Between the bearing housing of a ball-screw axis and the large plate that carries its motor, we need a piece that closes the body's end and backs the motor's plate squarely. Datum: screw axis, 33 above the machine bed.

The housing's end face is only 105 wide; the body around it is 135 wide. A round steel rim of 51.94 diameter, concentric with the screw, stands 14.8 out from that face. Your part must centre on it and leave at least 6 of its length for the motor's plate. Four M5 screws pass through both parts into the housing, 44 either side of the axis, 7 below it and 23 above it.

The load plate passes 44 above the axis. The body's cover is 40 above it, falling away toward the sides. The belt pulls with 200 N, and the motor, 1.3 kg, hangs beside the body. Yearly need: 600.

Any tilt here tilts the motor's plate, and with it the belt. So the part is milled from 6061-T6 plate with both faces cut, then anodised.

It is 8 mm thick. That leaves 6.8 mm of the rim's 14.8 mm for the motor's plate, above the 6 mm asked for. The 52 mm bore has 0.06 mm of play on the rim, close enough to centre the plate and loose enough to slip on by hand. Its edges are chamfered 0.5 mm to find the rim.

At the full 135 mm width it backs the motor's plate 15 mm further out on each side than the housing would, and closes the body's end as well. The upper corners are cut off, and the top stays 4 mm below the load plate. The lower edge is 0.6 mm clear of the bed.

It needs no threads: four 5.5 mm holes let the long M5 screws clamp it between its neighbours.

The part in CadQuery (millimetres):

```python
"""Drive end plate. z = 0 is the machine bed, 33 below the screw's axis; y = 0 is the face against the bearing housing."""

import cadquery as cq

CLEAR = {3: 3.4, 4: 4.5, 5: 5.5, 6: 6.6}
LEAD_IN = 0.5


def both(x, others):
    """Places to the left and right of the centre plane."""
    return [(side * x, v) for side in (-1, 1) for v in others]


WIDTH = 135
HALF = WIDTH / 2
AXIS_Z = 33  # height of ball screw and motor
DRIVE_PLATE_T = 8
SEAM = 0.6
FOOT_CHAMFER = 2
DRIVE_PLATE_CORNER = ((HALF, 59), (49, 73))
RETAINER_D = 52
PLATE_SCREWS = both(44, (26, 56))


def mirrored(half):
    """A whole section from its right half, counter-clockwise."""
    return half + [(-x, z) for x, z in reversed(half)]


def drive_plate_outline():
    return mirrored([(HALF - FOOT_CHAMFER, SEAM), (HALF, FOOT_CHAMFER + SEAM), *DRIVE_PLATE_CORNER])


plate = (
    cq.Workplane("XZ")
    .polyline(drive_plate_outline())
    .close()
    .extrude(-DRIVE_PLATE_T)
    .edges("|Y")
    .filter(lambda e: e.Center().z < AXIS_Z)
    .fillet(1)
    .edges("|Y")
    .filter(lambda e: e.Center().z > AXIS_Z)
    .fillet(2)
)
plate = (
    plate.copyWorkplane(cq.Workplane("XZ"))
    .pushPoints([(0, AXIS_Z)])
    .hole(RETAINER_D)
    .edges("%CIRCLE")
    .edges(cq.selectors.RadiusNthSelector(-1))
    .chamfer(LEAD_IN)
)
plate = plate.copyWorkplane(cq.Workplane("XZ")).pushPoints(PLATE_SCREWS).hole(CLEAR[5])

result = plate
```
